Please design the stem of a T-handled chuck key. It carries 100 N m from a crossbar to a square socket in the chuck's rim.

The socket is 10.1 mm square and 12 deep, with a countersunk mouth 15.5 across, and its mouth lies 2 mm below the rim. The crossbar is 300 long, 12.54 mm in its middle 22 mm and 12.4 elsewhere; it has to stay fixed in the stem. With the key fully home, leave at least 50 mm between rim and bar for the turner's fingers.

It gets dropped, and it lies in coolant. One goes with each chuck: 3,000 a year.

Torsion in the square sets the steel: 100 N m / (0.208 × 10³ mm³) = 480 MPa. That would twist a plain carbon steel key, so the shank is 42CrMo4, hardened and tempered to 38–42 HRC after turning. It then yields at about 1000 MPa, which is 0.577 × 1000 = 577 MPa in shear. Bar bought ready tempered won't do: in this size it is only sure of 750 MPa, or 433 MPa in shear.

The square is 10 mm across flats on a 13 mm turned tip, which takes off its sharp corners. It is 18 mm long for a 12 mm socket, and the flats run out in a 2.3 mm radius, so no sharp notch sits where the section changes. A cone 12 mm long leads up to the 22.2 mm shank.

The cross hole is 12.5 mm, honed, which grips the bar's middle by 0.04 mm and lets its arms through. It lies 81 mm from the tip, which leaves about 60 mm between rim and bar. The shank has 4.9 mm of steel on each side of the hole.

Turning from bright bar suits the round shape; blackening slows rust as long as it is oiled. Coolant washes the oil out, so the key wants wiping and oiling after it has lain in it.

The model, in FreeCAD:

```python
"""Key shank."""

import FreeCAD as App
import Part
from FreeCAD import Vector

EDGE = 0.5  # broken edges
SHANK_D, SHANK_LENGTH, SHANK_CHAMFER = 22.225, 95, 1.5
TIP_SQUARE, TIP_D, TIP_LENGTH, TIP_FILLET, TIP_CONE = 10, 13, 18, 2.3, 12
CROSSBAR_D = 12.5
CROSSBAR_Z = 81


def turned(outline):
    """A body of revolution about z, from its (r, z) corners."""
    points = [Vector(x, 0, z) for x, z in outline]
    face = Part.Face(Part.makePolygon(points + points[:1]))
    return face.revolve(Vector(0, 0, 0), Vector(0, 0, 1), 360)


r, tip = SHANK_D / 2, TIP_D / 2
shank = turned([(0, 0), (tip - 2 * EDGE, 0), (tip, 2 * EDGE), (tip, TIP_LENGTH), (r, TIP_LENGTH + TIP_CONE),
                (r, SHANK_LENGTH - SHANK_CHAMFER), (r - SHANK_CHAMFER, SHANK_LENGTH), (0, SHANK_LENGTH)])

# The square's flats run out in a radius
cutter = Part.makeBox(TIP_D, 2 * r, 2 * TIP_LENGTH, Vector(TIP_SQUARE / 2, -r, -TIP_LENGTH))
cutter = cutter.makeFillet(TIP_FILLET, [e for e in cutter.Edges if e.BoundBox.YLength > r])
for angle in (0, 90, 180, 270):
    shank = shank.cut(cutter.rotated(Vector(0, 0, 0), Vector(0, 0, 1), angle))

shank = shank.cut(Part.makeCylinder(CROSSBAR_D / 2, 2 * SHANK_D, Vector(-SHANK_D, 0, CROSSBAR_Z), Vector(1, 0, 0)))

result = shank
Part.show(result)
```
